A tail stabiliser keeps its section by means of ribs between two thin skins. Six of these ribs go in an aircraft; build 12 a year.

The elevator's hinge axis is the datum, with distances forward of it.

- The section is symmetrical, with a chord of 450 mm ahead of the hinge. It is 60 mm thick outside, and the skins are 1.5 mm ABS, bonded to the ribs on a 1 mm bed of elastic polyurethane.
- Two extruded tubes, 31.75 mm square with corners of 3 mm radius, pass through at 260 and 370 mm.
- Servo cables run along the span between those tubes, 315 mm forward.
- The elevator's nose has a 24 mm radius and turns ±25°.
- Ribs stand 440 mm apart or less. Each passes about 150 N of air load from the skins to the tubes.
- The ribs slide along the tubes during assembly and must then stay in place.
- Keep mass low, as it sits far behind the wing.

The load is small and lies in the rib's plane. A flat rib 3 mm thick, routed from cured phenolic laminate, is light, bonds well and needs no tool.

The outline stops 1 mm inside each skin, which leaves the elastic bed its full thickness: over 40 °C the ABS moves about 0.6 mm against the rib's ends, six times the thickness of a 0.1 mm bond line. Its rear end lies 28 mm ahead of the hinge, 4 mm clear of the elevator's nose.

The tube openings are 0.36 mm wider than the tube, 0.18 mm clear a side, so that the rib slides on and the glue line stays thin. At the nominal width that makes them 32.11 mm square. Extruded tube can measure 0.3 mm over nominal, and an opening drawn 0.1 mm clear a side would then be 0.1 mm too small. Before routing, measure the tubes and enter the widest in the program; the openings follow it. Between them a 54 × 32 mm slot passes the cables, with its long axis along the chord. Behind the tubes, a 170 × 28 mm slot removes weight where little load passes.

About 12 mm of material or more remains between these openings, and about 6.5 mm at the thinnest place between them and the edge. The openings' corners are rounded, as the router's cutter needs.

CAD program (build123d, mm):

```python
"""Stabiliser rib."""

import math
from build123d import *

BED = 1              # elastic polyurethane between rib and skin
BONDED_SEAT = 0.18   # room on each side of a tube
LAMINATE = 3
TAIL_SKIN = 1.5
Z = Vector(0, 0, 1)
FLAP_NOSE = 24
STUB_SPAR, STUB_Y, STUB_CABLE_Y = (31.75, 1.6), (-250, -140), -195   # 31.75 is nominal: before routing, enter the widest tube as measured
RUDDER_Y = 3330
TAIL_HALF = 30
ELEVATOR_Y = 3450
STABILISER_CHORD = 450


def bezier(p, t):
    return p[0] * (1 - t) ** 3 + p[1] * (3 * t * (1 - t) ** 2) + p[2] * (3 * t * t * (1 - t)) + p[3] * t ** 3


def heading(p, t):
    return ((p[1] - p[0]) * (1 - t) ** 2 + (p[2] - p[1]) * (2 * t * (1 - t)) + (p[3] - p[2]) * t * t).normalized()


def through(q):
    """Control points of the chain of cubics that passes through the points q, three steps to a cubic."""
    out = [q[0]]
    for a, b, c, d in (q[k:k + 4] for k in range(0, len(q) - 1, 3)):
        out += [(a * -5 + b * 18 - c * 9 + d * 2) / 6, (a * 2 - b * 9 + c * 18 - d * 5) / 6, d]
    return out


def solve(rising, target, low=0.0, high=1.0):
    for _ in range(26):
        mid = (low + high) / 2
        low, high = (mid, high) if rising(mid) < target else (low, mid)
    return mid


def arcs(points):
    """Arcs through every three points, or a line where they are in line."""
    return [Edge.make_three_point_arc(a, b, c) if (b - a).cross((c - a).normalized()).length > 0.02 else Edge.make_line(a, c)
            for a, b, c in zip(points[::2], points[1::2], points[2::2])]


def inset_curves(curves, wall):
    """Control points of one side of an aerofoil, a wall further in."""
    side = math.copysign(1, curves[0][3].Y)
    spots = [(curves[0], t) for t in (0, 0.1, 0.2, 0.3, 0.3 + 0.7 / 3, 1 - 0.7 / 3)] + [(curves[1], k / 3) for k in range(4)]
    return through([bezier(c, t) + heading(c, t).cross(Z) * side * wall for c, t in spots])


def rib_face(upper, lower, wall, end):
    """Outline of a rib inside two skins, from the nose back to end."""
    edges, tips = [], []
    for curves in (lower, upper):
        line = inset_curves(curves, wall + BED)
        last = solve(lambda t: bezier(line[6:], t).X, end)
        points = [bezier(line[:4], 0.1 + 0.15 * k) for k in range(6)] + [bezier(line[3:7], k / 10) for k in range(10)] + [bezier(line[6:], last * k / 8) for k in range(9)]
        edges += arcs(points)
        tips.append((points[0], points[-1]))
    face = Face(Wire(edges + [Edge.make_line(p, q) for p, q in zip(*tips)]))
    return face if face.normal_at().Z > 0 else -face


def tail_curves(chord, side):
    nose = ((-chord, 0), (0.5 - chord, 12), (45 - chord, TAIL_HALF), (150 - chord, TAIL_HALF))
    return [[Vector(y, side * z) for y, z in curve] for curve in (nose, (nose[3], (-120, TAIL_HALF), (-60, TAIL_HALF - 1), (0, FLAP_NOSE)))]


def stabiliser_holes():
    """Cuts the square spars and the cable way out of the rib being sketched."""
    with Locations((RUDDER_Y - ELEVATOR_Y, 0)):
        with Locations(*((y, 0) for y in STUB_Y)):
            RectangleRounded(STUB_SPAR[0] + 2 * BONDED_SEAT, STUB_SPAR[0] + 2 * BONDED_SEAT, 2.5, mode=Mode.SUBTRACT)
        with Locations((STUB_CABLE_Y, 0)):
            SlotOverall(54, 32, mode=Mode.SUBTRACT)


with BuildPart() as part:
    with BuildSketch():
        add(rib_face(tail_curves(STABILISER_CHORD, 1), tail_curves(STABILISER_CHORD, -1), TAIL_SKIN, -FLAP_NOSE - 4))
        stabiliser_holes()
        with Locations((-135, 0)):
            SlotOverall(170, 28, mode=Mode.SUBTRACT)
    extrude(amount=LAMINATE)

result = part.part
```
